- Keeps rain out of a drone's power electronics where the battery plug passes through the body's roof.
- Datum: the plug's centre, on the roof's surface; y aft.
- Plug: 10.4 mm across and 21 mm along y, with 2.6 mm corner cuts at its aft end. It is pushed in and pulled out by hand at each battery change.
- Hole in the roof: 14 x 25 mm, about the plug.
- A lid's front panel, 1 mm thick, comes down across the roof from y -17.5 to -16.5. It stops 1.2 mm above the surface. It is a mesh, whose holes are 7.4 mm across and begin 2.7 mm above the surface.
- Free flat roof: 70 mm wide, from y -19.5 (edge of a cover) to 17.5 (edge of the battery opening).
- Sun and showers. 150 a year.

Two leaks have to be closed at once: the gap round the plug and the gap under the lid's panel. One flat pad can do both if it reaches from the plug to the panel.

The pad doesn't stop rain that blows through the panel's mesh. The tight hole keeps that water from going down beside the plug, but some can run aft over the pad into the battery opening. The power board ends only 3 mm ahead of that opening, so it needs a protective coating as well.

I cut it from self-adhesive EPDM sheet, which stands sun and rain. A laser needs no tool, which suits 150 a year. The pad is 70 x 35 mm and fills the free roof to within 0.5 mm of the cover and 1.5 mm of the battery opening.

Thickness follows from the panel. It stops 1.2 mm above the roof, so a 1.5 mm pad is squeezed by a fifth.

The hole has the plug's own outline, cut corners included, and is 0.2 mm tighter all round. It wipes the plug as it goes in, yet lets it be pulled by hand. A pad stuck down 0.3 mm off would leave a gap on one side, so it goes on over a spare plug in the socket, which centres the hole. It also covers the larger hole in the metal.

The part in FreeCAD (millimetres):

```python
"""Hood seal. Stuck on the body's roof at z = 0, it keeps rain off the power board. The origin is the pad's middle, 1.5 mm ahead of the plug's centre; y points aft."""

import FreeCAD as App
import Part
from FreeCAD import Vector

HATCH_Y = 202
HOOD_SEAL, HOOD_SEAL_T, HOOD_SEAL_Y, SEAL_WIPE = (70, 35, 2), 1.5, -134, 0.2  # the lid's front panel squeezes it by a fifth, and it closes round the battery's plug
XT90 = (21, 10.4, 20, 22)
INLET_Y = 69.5


def keyed_corners(w, h):
    return [(-w / 2, -h / 2), (w / 2 - h / 4, -h / 2), (w / 2, -h / 4), (w / 2, h / 4), (w / 2 - h / 4, h / 2), (-w / 2, h / 2)]


SEAL_HOLE = [Vector(-y, x + INLET_Y - HATCH_Y - HOOD_SEAL_Y, 0) for x, y in keyed_corners(*[size - 2 * SEAL_WIPE for size in XT90[:2]])]

w, h, r = HOOD_SEAL
seal = Part.makeBox(w, h, HOOD_SEAL_T, Vector(-w / 2, -h / 2, 0))
seal = seal.makeFillet(r, [e for e in seal.Edges if e.BoundBox.ZLength > HOOD_SEAL_T / 2])
hole = Part.Face(Part.makePolygon(SEAL_HOLE + SEAL_HOLE[:1])).extrude(Vector(0, 0, HOOD_SEAL_T))
seal = seal.cut(hole)

result = seal
Part.show(result)
```
